- Two of these hang a small gear motor under a robot's deck, one against each side of the gearbox.
- Datum: midway between the gearbox's two mounting holes, which lie 17.5 mm apart, one above the other. M3 screws pass through both holders and the gearbox.
- The gearbox's top is 11.25 mm above the datum and must close against the deck's underside. The deck is nominally 3 mm, but bought sheet varies by 0.3 mm either way.
- The holder passes through a deck opening 12.7 mm long and 3.4 mm wide, entered from above, or sits in an edge notch of the same length.
- Above the deck, a battery box begins 7.6 mm behind the datum.
- The floor is 33 mm below; keep 15 mm clear of it.
- Worst load: 17 N downward.
- Quantity: 8,000 a year.

A flat T does the whole job: the head rests on the deck and the stem carries the gearbox. It is laser cut from 3 mm acrylic, which passes the 3.4 mm opening even when the sheet comes 0.3 mm too thick.

The stem is 12.5 mm wide, 0.2 mm less than the opening, and its lower corners are chamfered to find it. The head is 15 mm wide, just short of the battery box. Each ear bears on about 1.15 x 3 mm of deck, so 17 N gives 2.5 MPa.

Round 3.4 mm holes would let the gap between head and gearbox grow by only 0.2 mm, and a deck 0.3 mm too thick wouldn't fit. The holes are therefore upright slots, 3.4 x 4.4 mm, which suit decks from 2.3 to 3.7 mm. The price is that only screw friction keeps the gearbox from sinking 0.7 mm to the slots' ends.

Small round reliefs under the ears avoid a sharp corner, where acrylic would start to crack. The foot ends 14.25 mm below the datum, 18.75 mm over the floor.

The part in CadQuery (millimetres):

```python
"""Motor holder. A T whose head bears on the deck and whose stem carries the gearbox. The origin lies between its slots."""

import cadquery as cq

SHEET = 3
M3_CLEAR = 3.4
HOLDER_HEAD = (15, 4)
HOLDER_STEM = 12.5
HOLDER_FOOT = 5.5  # below the lower screw
HOLDER_CORNER = 1
HOLDER_RELIEF = 0.5  # radius at the root of each ear
HOLDER_TRAVEL = 1  # its holes are upright slots: head and gearbox close on any deck from 2.3 to 3.7 thick
GEARBOX_HEIGHT = 22.5
MOUNT_PITCH = 17.5

shoulder, foot = GEARBOX_HEIGHT / 2 + SHEET, -MOUNT_PITCH / 2 - HOLDER_FOOT
head, stem = HOLDER_HEAD[0] / 2, HOLDER_STEM / 2
top = shoulder + HOLDER_HEAD[1]

tee = (
    cq.Workplane("XY")
    .moveTo(-stem, foot)
    .lineTo(stem, foot)
    .lineTo(stem, shoulder - 2 * HOLDER_RELIEF)
    .threePointArc((stem - HOLDER_RELIEF, shoulder - HOLDER_RELIEF), (stem, shoulder))
    .lineTo(head, shoulder)
    .lineTo(head, top)
    .lineTo(-head, top)
    .lineTo(-head, shoulder)
    .lineTo(-stem, shoulder)
    .threePointArc((-stem + HOLDER_RELIEF, shoulder - HOLDER_RELIEF), (-stem, shoulder - 2 * HOLDER_RELIEF))
    .close()
    .extrude(SHEET)
    .edges("|Z").edges(">Y").fillet(HOLDER_CORNER)
    .edges("|Z").edges("<Y").chamfer(HOLDER_CORNER)  # leads into the deck's slot
)

# the TT motor's mounting holes
slots = (
    cq.Workplane("XY")
    .pushPoints([(0, -MOUNT_PITCH / 2), (0, MOUNT_PITCH / 2)])
    .slot2D(HOLDER_TRAVEL + M3_CLEAR, M3_CLEAR, 90)
    .extrude(SHEET)
)

result = tee.cut(slots)
```
